- One of two plates that keep sixteen battery cells pressed together, in two rows side by side.
- Datum: x outward from the insulated cell stack, y from its middle, z from the tray's floor.
- Stack face: 323 mm wide and 116.5 mm high. Each row presses with 3 kN, 6 kN in all.
- A steel strap, 32 x 0.8 mm, runs round both plates at z = 58 and along the stack's sides at y = ±161.5. It should not have to turn a sharp right angle.
- Tray wall at x = 15.3; lid at z = 167.6.
- The finished stack is lowered into the tray by hooks, one at each plate. They can come only from above the cells, where live links reach z = 125. Each lifts half of the stack, whose cells weigh 31 kg.
- The module is carried by hand, so mass counts.
- 4,800 a year, all alike.

The strap pulls at the plate's two ends while the cells push along its whole width, so the plate is a beam: 6,000 N x 323 mm / 8 = 242 N m. The section over the cells has a modulus of about 3.1 cm³, which gives 78 MPa. Aluminium 6063-T6 yields at about 170 MPa.

A hollow section suits this, and 4,800 equal lengths a year justify an extrusion die. Four chambers take 707 mm² out of a solid 14 x 116 mm, or 44%, and leave the metal in the two faces where bending needs it.

A groove 34 mm wide and 1 mm deep keeps the strap level and below the outer face, so plate and strap together take only 14 mm of the 15.3 mm while the plate is straight. The ends are sawn at 45°, which turns the strap in two easy bends.

A plate made straight does not clear the tray. With a second moment of about 22,000 mm⁴ over the cells, its middle bows outward by 5 x 6,000 N x (323 mm)³ / (384 x 70,000 MPa x 22,000 mm⁴) = 1.7 mm, to x = 15.7, which is 0.4 mm into the wall. So this plate has a bow of 1.7 mm toward the cells, pressed in after sawing, and the load pushes it straight, 1.3 mm clear of the wall. The program draws it unloaded, with the middle of its inner face at x = -1.7.

A 3 mm web rises to z = 166 and ends in a 9 mm thick head. An 8 mm hole at z = 157 takes the hook, well above the links.

CAD program (build123d, mm):

```python
"""Stack end plate. Its ends are mitred, so that the strap turns in two easy bends."""

from build123d import *

CELL = (50, 160, 116)
ROW_PITCH = 162
LINER_T = 0.5
LINER_D = ROW_PITCH + CELL[1] + 2 * LINER_T
END_PLATE, END_WALL, END_CHAMBERS, END_HEAD = (14, 166), 3, 4, (9, 18)  # thickness and height of plate and head
END_EYE, END_EYE_Z = 8, END_PLATE[1] - END_HEAD[1] / 2  # for the hooks that lower the stack into its tray
STRAP_GROOVE = (34, 1)
BOW = 1.7  # toward the cells, drawn as before strapping; the load pushes the plate straight
X = Vector(1, 0, 0)
CUT = Mode.SUBTRACT
STANDING = (Align.CENTER, Align.CENTER, Align.MIN)


def on(point, way):
    """A place at the point, with its z axis along the way."""
    return Location(Plane(Vector(point), z_dir=way))


def bosses(points, way, d, length, mode=Mode.ADD):
    with Locations(*[on(p, way) for p in points]):
        Cylinder(d / 2, length, align=STANDING, mode=mode)


def holes(points, way, d, depth):
    bosses(points, way, d, depth, CUT)


def run(section, axis, span, mode=Mode.ADD):
    """Extrudes a sketch over a span of "x" (drawn in y, z), "y" (in x, z) or "z" (in x, y)."""
    plane = {"x": Plane.YZ.offset(span[0]), "y": Plane.XZ.offset(-span[1]), "z": Plane.XY.offset(span[0])}[axis]
    extrude(plane * section, amount=span[1] - span[0], dir=plane.z_dir, mode=mode)


def outline(*points):
    with BuildSketch() as shape:
        Polygon(*points, align=None)
    return shape.sketch


def stack_plate_section():
    """A hollow beam that lies on the cells at x = 0, grooved for the strap. Its rib reaches up under the lid."""
    (t, high), (groove, sunk), pitch = END_PLATE, STRAP_GROOVE, (CELL[2] - END_WALL) / END_CHAMBERS
    with BuildSketch() as section:
        Rectangle(t, CELL[2], align=Align.MIN)
        with Locations((t, high)):
            Rectangle(END_WALL, high, align=Align.MAX)
            Rectangle(*END_HEAD, align=Align.MAX)
        chamfer(section.vertices().sort_by_distance((t, 0, 0))[0], 1.5)
        with Locations((t, CELL[2] / 2)):
            Rectangle(2 * sunk, groove, mode=CUT)
        with Locations(((t - sunk) / 2, CELL[2] / 2)), GridLocations(0, pitch, 1, END_CHAMBERS):
            Rectangle(t - sunk - 2 * END_WALL, pitch - END_WALL, mode=CUT)
    return section.sketch


(t, high), half = END_PLATE, LINER_D / 2
r = (half**2 + BOW**2) / (2 * BOW)  # of the bowed face on the cells
arc = 3  # degrees, longer than the plate; the mitres trim it
with BuildPart() as plate:
    section = Pos(r - BOW, 0) * Rot(0, 0, -arc / 2) * Pos(-r, 0) * (Plane.XZ * stack_plate_section())
    revolve(section, Axis((r - BOW, 0, 0), (0, 0, 1)), arc)
    run(outline((-t, -half - t), (t, t - half), (t, half - t), (-t, half + t)), "z", (0, high), Mode.INTERSECT)
    holes([(t, 0, END_EYE_Z)], -X, END_EYE, t)

result = plate.part
```
